The cover closes an outdoor actuator's gearbox and carries its rear pivot: 3000 N push and pull, 4400 N in a jam. Millimetres from the screw axis at the cover's rear face, z forward.

- Face toward the body: z 21.54, gasketed; outline 20 radius round (-35, 0), running 40 wide to a flat at x 22.5 with 7 radius corners.
- Body's M4 threads: (16.5, ±14), (-49.7, 0).
- 3 mm dowels, entering 4.5: (-13.5, -15.5), (-44, 12.5).
- Gear pins to prop: 4 mm at (-20.47, 3.71), end z 2, gear from 7.1; 3 mm at (-31.26, -6.71), end z 11, gear from 15.8.
- Screw bush: 8 mm outside, z -1.1 to 3.9.
- Output wheel on axis: 33 mm across from z 7.5, 12 mm hub from 4.5.
- Pivot: 7.8 mm pin along y at z -12, in a 21.5 mm clevis.

We need 20,000 a year.

At 20,000 a year a die pays, so I cast the cover in A380 with the lug in one piece. A side core leaves the pin hole small, ready for finishing to 8 mm. The lug is 20 mm square, and the pin bears on it at about 20 MPa.

Bending of the floor behind the lug matters more. I make it 5 mm thick with a 2.5 mm fillet all round, to lead the load into the walls and screw bosses. The wheel's hub reaches z 4.5, so a 14 mm recess goes down to 3.5 there. Four cored pockets thin the solid lug.

Only the dowels place the cover. The second dowel hole is 0.4 mm longer toward the first, and the gear-pin holes are 0.1 mm oversize, so nothing fights them. The seam face, bush seat and holes are machined, and the outside is painted.

The model, in build123d:

```python
"""Gearbox cover."""

from math import acos, atan2, cos, degrees, dist, radians, sin, sqrt, tan
from build123d import *

PIN_HOLE_D = 8
MOTOR_OFFSET = 35
MOTOR_AXIS = (-MOTOR_OFFSET, 0)
CASE_R = 20
CASE_BACK = 22.5
CASE_CORNER_R = 7
CASE_WALL = 2.3
CASE_FLOOR = 3.5
THRUST_FLOOR = 5  # behind the lug
OUTER_DRAFT = 1
INNER_DRAFT = 2
STOCK = 0.4  # left on cast faces that are machined
CAST_FILLET = 0.7
SEAM = 22
GASKET_FITTED = 0.46
COVER_H = SEAM - GASKET_FITTED
COVER_CHAMFER = 3
COVER_FILLET, COVER_CORNER_R = 2.5, 3.5  # inside
BODY_H = 15
CASE_FRONT = SEAM + BODY_H
CORNER_SCREW = (16.5, 14)
END_SCREW = (-49.7, 0)
CASE_SCREWS = [CORNER_SCREW, (CORNER_SCREW[0], -CORNER_SCREW[1]), END_SCREW]
CASE_SCREW_D = 4
CASE_SCREW_HOLE_D = 4.5
SCREW_BOSS_R = 4
RECESS_R = 4.3
RECESS_DEPTH = 3.4
DOWELS = [(-13.5, -15.5), (-44, 12.5)]
DOWEL_D = 3
DOWEL_BOSS_R = 3
DOWEL_DEPTH, DOWEL_ROOM = 5, 0.5
DOWEL_SLOT = 0.4  # the cover's second dowel hole is this much longer, toward the first
PIN_SUPPORT_PLAY = 0.1  # the cover props the gear pins, and only the dowels place it
REAM_STOCK, DRILL_BEYOND = 0.2, 0.6
PRESS = 0.02  # a hole reamed for a pressed pin is this much under size, one for a sliding pin over
LEAD_IN = 0.3
LUG_W = 20
LUG_L = 20
LUG_CORNER = 2.6
LUG_CHAMFER = 1.6
LUG_HOLE_FROM_END = 8
EYE_CHAMFER = 0.5
REAR_PIN = LUG_HOLE_FROM_END - LUG_L
STAGES = [(0.5, 13, 47, 0.4), (0.5, 20, 40, 0.2), (0.6, 14, 36, 0.25), (0.8, 12, 40, 0.35)]
CENTRES = [m * (pinion + wheel) / 2 for m, pinion, wheel, _ in STAGES]
MAIN_PIN_X = -(CENTRES[3] ** 2 - CENTRES[0] ** 2 + MOTOR_OFFSET ** 2) / (2 * MOTOR_OFFSET)
MAIN_PIN = (MAIN_PIN_X, sqrt(CENTRES[3] ** 2 - MAIN_PIN_X ** 2))
SIDE_PIN_ANGLE = 224
SIDE_PIN = (MAIN_PIN[0] + CENTRES[1] * cos(radians(SIDE_PIN_ANGLE)), MAIN_PIN[1] + CENTRES[1] * sin(radians(SIDE_PIN_ANGLE)))
MAIN_PIN_D, MAIN_PIN_L = 4, 35
SIDE_PIN_D, SIDE_PIN_L = 3, 26
GEAR_FLOAT = 0.2  # along them
MAIN_PIN_SEAT, SIDE_PIN_SEAT = 33, 28  # stations of the body's pin bosses
FIRST_WHEEL_W, FIRST_PINION_W = 4, 6
SECOND_WHEEL_W, SECOND_PINION_W = 4.5, 7.5
THIRD_WHEEL_W, THIRD_PINION_W = 6, 9.5
FIRST_GEAR = MAIN_PIN_SEAT - GEAR_FLOAT - FIRST_WHEEL_W - FIRST_PINION_W
SECOND_GEAR = SIDE_PIN_SEAT - GEAR_FLOAT - SECOND_WHEEL_W - SECOND_PINION_W
THIRD_GEAR = FIRST_GEAR - GEAR_FLOAT - THIRD_WHEEL_W - THIRD_PINION_W
WHEEL = 7.5
WHEEL_HUB_D = 12
WHEEL_HUB_L = 3
WHEEL_FLOAT = 0.6  # between the shoulder of its flats and the tail bush, which stands proud of the cover's floor
TAIL_D = 5
TAIL_BUSH = (TAIL_D, 8, 5)


def polar(radius, angle, centre=(0, 0)):
    return (centre[0] + radius * cos(radians(angle)), centre[1] + radius * sin(radians(angle)))


def belt_normals(circles):
    """The way that each straight of a belt faces, from each circle to the next."""
    return [degrees(atan2(b[1] - a[1], b[0] - a[0]) - acos((a[2] - b[2]) / dist(a[:2], b[:2]))) for a, b in zip(circles, circles[1:] + circles[:1])]


def belt(circles, grow=0):
    """The face inside a taut line round circles (x, y, r), listed anticlockwise."""
    pairs, normals = zip(circles, circles[1:] + circles[:1]), belt_normals(circles)
    with BuildSketch() as face:
        with BuildLine():
            for k, (a, b) in enumerate(pairs):
                CenterArc(a[:2], a[2] + grow, normals[k - 1], (normals[k] - normals[k - 1]) % 360)
                Line(polar(a[2] + grow, normals[k], a), polar(b[2] + grow, normals[k], b))
        make_face()
    return face.sketch


def corners(back, half, radius):
    return [(back - radius, -half, radius), (back - radius, half, radius)]


CASE_CIRCLES = [(*MOTOR_AXIS, CASE_R), *corners(CASE_BACK, CASE_R - CASE_CORNER_R, CASE_CORNER_R)]


def case_outline(grow=0):
    return belt(CASE_CIRCLES, grow)


def screw_lands(radius):
    """A land round each cover screw that runs out through the nearest walls."""
    run = 4 * radius
    with BuildSketch() as lands:
        for x, y in CASE_SCREWS[:2]:
            with Locations((x + run / 2 - radius, y + (run / 2 - radius) * y / abs(y))):
                RectangleRounded(run, run, radius)
        with Locations((END_SCREW[0] - run / 2, 0)):
            SlotCenterToCenter(run, 2 * radius)
    return lands.sketch


def gear_room(wall=CASE_WALL, screw_r=SCREW_BOSS_R, dowel_r=DOWEL_BOSS_R, corner_r=1.6):
    """The opening of both gearbox halves, less their screw and dowel bosses."""
    with BuildSketch() as room:
        add(case_outline(-wall))
        add(screw_lands(screw_r), mode=Mode.SUBTRACT)
        for x, y in DOWELS:
            outward = degrees(atan2(y, min(x + MOTOR_OFFSET, 0)))
            with Locations(polar(dowel_r, outward, (x, y))):
                SlotCenterToCenter(2 * dowel_r, 2 * dowel_r, rotation=outward, mode=Mode.SUBTRACT)
        offset(amount=-corner_r)
        offset(amount=corner_r)
    return room.sketch


def level(sketch, z):
    return sketch.moved(Location((0, 0, z)))


def turned(*points):
    """A solid of revolution about Z from its half section (radius, z)."""
    with BuildPart() as solid:
        with BuildSketch(Plane.XZ):
            Polygon(*points, align=None)
        revolve(axis=Axis.Z)
    return solid.part


def drafted(outline, start, end, draft):
    """An outline at start, drawn to end and narrowing on the way."""
    with BuildPart() as prism:
        extrude(outline, abs(end - start), taper=draft)
        if end < start:
            mirror(about=Plane.XY, mode=Mode.REPLACE)
    return level(prism.part, start)


def drafted_pin(diameter, start, end, draft=INNER_DRAFT):
    """A boss or a cored hole that has this diameter at start and narrows toward end."""
    return turned((0, start), (diameter / 2, start), (diameter / 2 - abs(end - start) * tan(radians(draft)), end), (0, end))


def bore(diameter, mouth, bottom, lead_in=LEAD_IN):
    """A machined hole with a chamfered mouth."""
    way = 1 if bottom > mouth else -1
    return turned((0, mouth), (diameter / 2 + lead_in, mouth), (diameter / 2, mouth + way * lead_in), (diameter / 2, bottom), (0, bottom))


def reamed(diameter, mouth, bottom):
    """A blind reamed hole; its drill goes a little further."""
    with BuildPart() as hole:
        add(bore(diameter, mouth, bottom))
        add(rod(round(diameter - REAM_STOCK, 1), mouth, bottom + DRILL_BEYOND * (1 if bottom > mouth else -1)))
    return hole.part


def pocket(outline, mouth, floor, draft, radius=CAST_FILLET):
    """A cast pocket with a fillet round its floor."""
    with BuildPart() as room:
        add(drafted(outline, mouth, floor, draft))
        fillet(room.edges().filter_by_position(Axis.Z, floor - 0.01, floor + 0.01), radius)
    return room.part


def rod(diameter, start, end):
    return turned((0, start), (diameter / 2, start), (diameter / 2, end), (0, end))


def eye(width):
    """A pin hole along Y, countersunk at both ends."""
    r, half = PIN_HOLE_D / 2, width / 2
    return turned((0, -half), (r + EYE_CHAMFER, -half), (r, EYE_CHAMFER - half), (r, half - EYE_CHAMFER), (r + EYE_CHAMFER, half), (0, half)).rotate(Axis.X, 90)


MAIN_BOSS = THIRD_GEAR - GEAR_FLOAT
SIDE_BOSS = SECOND_GEAR - GEAR_FLOAT
MAIN_PIN_BOTTOM = CASE_FRONT - MAIN_PIN_L - 0.3
SIDE_PIN_BOTTOM = CASE_FRONT - SIDE_PIN_L - 0.5
TAIL_SEAT = WHEEL - WHEEL_HUB_L - WHEEL_FLOAT - TAIL_BUSH[2]
LUG_CORE_D = 7.4
LUG_POCKET_D, LUG_POCKET_PITCH, LUG_POCKET_END = 4.2, 11, -6  # cored from inside
HUB_ROOM_D = WHEEL_HUB_D + 2  # the cover's floor is sunk round the output wheel's hub
LUG_AT_EYE = LUG_W + 2 * (REAR_PIN + PIN_HOLE_D / 2 + EYE_CHAMFER) * tan(radians(OUTER_DRAFT))
DOWEL_LINE = degrees(atan2(DOWELS[1][1] - DOWELS[0][1], DOWELS[1][0] - DOWELS[0][0]))


def lug_core():
    """The side core that leaves the lug's hole small."""
    return drafted_pin(LUG_CORE_D, -LUG_W / 2 - 1, LUG_W / 2 + 1, 2.3).moved(Location((0, 0, REAR_PIN), (90, 0, 0)))


def cover_casting():
    top = COVER_H + STOCK
    with BuildSketch() as lug:
        Rectangle(LUG_W, LUG_W)
        chamfer(lug.vertices(), LUG_CORNER)
        fillet(lug.vertices(), 2.5)
    with BuildPart() as cover:
        add(drafted(case_outline(), top, 0, OUTER_DRAFT))
        chamfer(cover.edges().group_by(Axis.Z)[0], COVER_CHAMFER)
        # Rear lug
        add(drafted(lug.sketch, 0, -LUG_L, OUTER_DRAFT))
        chamfer(cover.edges().group_by(Axis.Z)[0], LUG_CHAMFER)
        fillet([e for e in cover.edges().filter_by_position(Axis.Z, -0.01, 0.01) if e.center().length < 0.7 * LUG_W], LUG_CHAMFER)
        add(lug_core(), mode=Mode.SUBTRACT)
        # Gear room; the wide fillet round its floor leads the thrust into the screw bosses
        add(pocket(gear_room(corner_r=COVER_CORNER_R), top, THRUST_FLOOR, INNER_DRAFT, COVER_FILLET), mode=Mode.SUBTRACT)
        add(drafted(screw_lands(RECESS_R + 0.2), 0, RECESS_DEPTH, 3), mode=Mode.SUBTRACT)
        # Bosses for the gear pins and cored holes
        with Locations(MAIN_PIN):
            add(drafted_pin(MAIN_PIN_D + 4.4, CASE_FLOOR, MAIN_BOSS + STOCK, 4))
        with Locations(SIDE_PIN):
            add(drafted_pin(SIDE_PIN_D + 3.8, CASE_FLOOR, SIDE_BOSS + STOCK))
        with Locations(*CASE_SCREWS):
            add(drafted_pin(CASE_SCREW_D, top, RECESS_DEPTH), mode=Mode.SUBTRACT)
        add(drafted_pin(HUB_ROOM_D, THRUST_FLOOR, CASE_FLOOR, 10), mode=Mode.SUBTRACT)
        add(drafted_pin(TAIL_BUSH[1] - 2 * STOCK, CASE_FLOOR, TAIL_SEAT + STOCK, 4), mode=Mode.SUBTRACT)
        add(drafted_pin(TAIL_D + 1, TAIL_SEAT + STOCK, LUG_POCKET_END, 4), mode=Mode.SUBTRACT)
        with GridLocations(LUG_POCKET_PITCH, LUG_POCKET_PITCH, 2, 2):
            add(drafted_pin(LUG_POCKET_D, THRUST_FLOOR, LUG_POCKET_END - 1), mode=Mode.SUBTRACT)
    return cover.part


with BuildPart() as cover:
    add(cover_casting())
    split(bisect_by=Plane.XY.offset(COVER_H), keep=Keep.BOTTOM)
    for centre, diameter, top, bottom in ((MAIN_PIN, MAIN_PIN_D, MAIN_BOSS, MAIN_PIN_BOTTOM), (SIDE_PIN, SIDE_PIN_D, SIDE_BOSS, SIDE_PIN_BOTTOM)):
        with Locations(centre):
            add(rod(10, top, top + 1), mode=Mode.SUBTRACT)
            add(bore(diameter + PIN_SUPPORT_PLAY, top, bottom), mode=Mode.SUBTRACT)
    with Locations(*DOWELS):
        add(reamed(DOWEL_D + PRESS, COVER_H, COVER_H - DOWEL_DEPTH - DOWEL_ROOM), mode=Mode.SUBTRACT)
    with BuildSketch(Plane.XY.offset(COVER_H)):
        with Locations(DOWELS[1]):
            SlotCenterToCenter(DOWEL_SLOT, DOWEL_D + PRESS, rotation=DOWEL_LINE)
    extrude(amount=-DOWEL_DEPTH - DOWEL_ROOM, mode=Mode.SUBTRACT)
    with Locations(*CASE_SCREWS):
        add(rod(CASE_SCREW_HOLE_D, 0, COVER_H), mode=Mode.SUBTRACT)
    add(bore(TAIL_BUSH[1], CASE_FLOOR, TAIL_SEAT), mode=Mode.SUBTRACT)
    with Locations((0, 0, REAR_PIN)):
        add(eye(LUG_AT_EYE), mode=Mode.SUBTRACT)

result = cover.part
```
